This part joins a 16 inch propeller to an electric motor in a drone's nose and turns at 6,900 rpm with up to 1.25 N m. The motor's bell offers a 6 mm shaft end standing 4 mm proud and four M3 threads, 5.5 deep, on a 17 mm circle. The propeller's hub is 23 across and 11 thick, with an 8.1 mm bore and two holes 2.8 x 5 deep, 16 apart; an M8 spinner nut with 9 mm of thread clamps it. The nose's lip lies 10 mm ahead of the bell, round a 40 mm mouth through which the motor's cooling air must enter, and the propeller hub has to stay at least 5 ahead of that lip. Because the controller parks the blades level for landing, a changed propeller must return to the same angle within 1.5°, either way round. Yearly need: 400.

Everything here has to run true about one axis, so I turn it from 6061-T6 bar, then mill the holes and anodise it.

A 6 mm bore, 5 deep, centres it on the shaft end. The hub is 26 mm across, which leaves a 7 mm ring of air in the 40 mm mouth. Ahead of the lip it widens to a 32 mm flange, whose face sits 20 mm from the bell and puts the propeller 10 clear of the nose.

Four M3 x 20 screws lie in counterbores, heads below the face, with 5 mm in the bell's threads. The 8 mm stud is plain where it centres the propeller. Its M8 thread begins 3 mm inside the hub, so the nut always clamps.

Two 2.5 mm pins, pressed 6 deep and 16 apart, set the angle: 0.15 mm of play to each side at radius 8 is 1.1°. From stop to stop that makes 2.1°, more than the 1.5° allowed, so whoever fits a propeller must hold it clockwise against the pins, seen from the front, while tightening the nut. Then each one sits at the same stop. If they alone carried 1.25 N m, each would take 78 N.

The model, in OpenSCAD:

```openscad
// Prop driver.

$fn = 96;
eps = 0.01;

SIDES = [1, -1];  // right, left
PIN_PRESS = 0.02;  // in reamed holes, with retaining compound
CRUISE_SHAFT = 6;
DRIVER_HUB = [26, 14];
DRIVER_LONG = 20;
DRIVER_D = 32;
STUD_D = 8;
STUD_LONG = 19;
DRIVER_PCD = 17;
DRIVER_SCREWS = [45, 135, 225, 315];
DRIVER_SEAT = 15;
COUNTERBORE = 6;
NOSE_HUB = 11;
DRIVER_BORE = 5;
DRIVE_PIN = [2.5, 10];
DRIVE_PIN_PITCH = 16;  // in line with the nose propeller's blades
DRIVE_PIN_DEEP = 6;

hub = DRIVER_HUB[0] / 2;
top = DRIVER_LONG + STUD_LONG;
relief = DRIVER_LONG + NOSE_HUB - 3;

// A blind hole down from z = 0, with the drill's point beyond its end.
module drilled(d, deep) {
    rotate_extrude()
        polygon([[0, eps], [0, -deep - 0.3 * d], [d / 2, -deep], [d / 2, eps]]);
}

// A flat-bottomed hole down from z = 0.
module reamed(d, deep) {
    translate([0, 0, -deep])
        cylinder(d = d, h = deep + eps);
}

module body() {
    rotate_extrude()
        polygon([
            [0, 0], [hub - 0.5, 0], [hub, 0.5], [hub, DRIVER_HUB[1]],
            [DRIVER_D / 2, DRIVER_HUB[1]], [DRIVER_D / 2, DRIVER_LONG - 3],
            [DRIVER_D / 2 - 3, DRIVER_LONG], [STUD_D / 2, DRIVER_LONG],
            [STUD_D / 2, relief - 2], [3.1, relief - 2], [3.1, relief], [STUD_D / 2, relief],
            [STUD_D / 2, top - 0.9], [3.1, top], [0, top]
        ]);
}

difference() {
    body();

    // shaft bore, from below
    mirror([0, 0, 1]) {
        reamed(CRUISE_SHAFT, DRIVER_BORE);
        drilled(CRUISE_SHAFT - 0.2, DRIVER_BORE + 0.6);
    }

    // counterbored screw holes
    for (angle = DRIVER_SCREWS)
        rotate([0, 0, angle])
            translate([DRIVER_PCD / 2, 0, 0]) {
                translate([0, 0, -eps])
                    cylinder(d = 3.4, h = DRIVER_LONG + 2 * eps);
                translate([0, 0, DRIVER_SEAT])
                    cylinder(d = COUNTERBORE, h = DRIVER_LONG - DRIVER_SEAT + eps);
            }

    // drive pin holes
    for (side = SIDES)
        translate([side * DRIVE_PIN_PITCH / 2, 0, DRIVER_LONG]) {
            reamed(DRIVE_PIN[0] - PIN_PRESS, DRIVE_PIN_DEEP);
            drilled(DRIVE_PIN[0] - 0.2, DRIVE_PIN_DEEP + 0.6);
        }
}
```
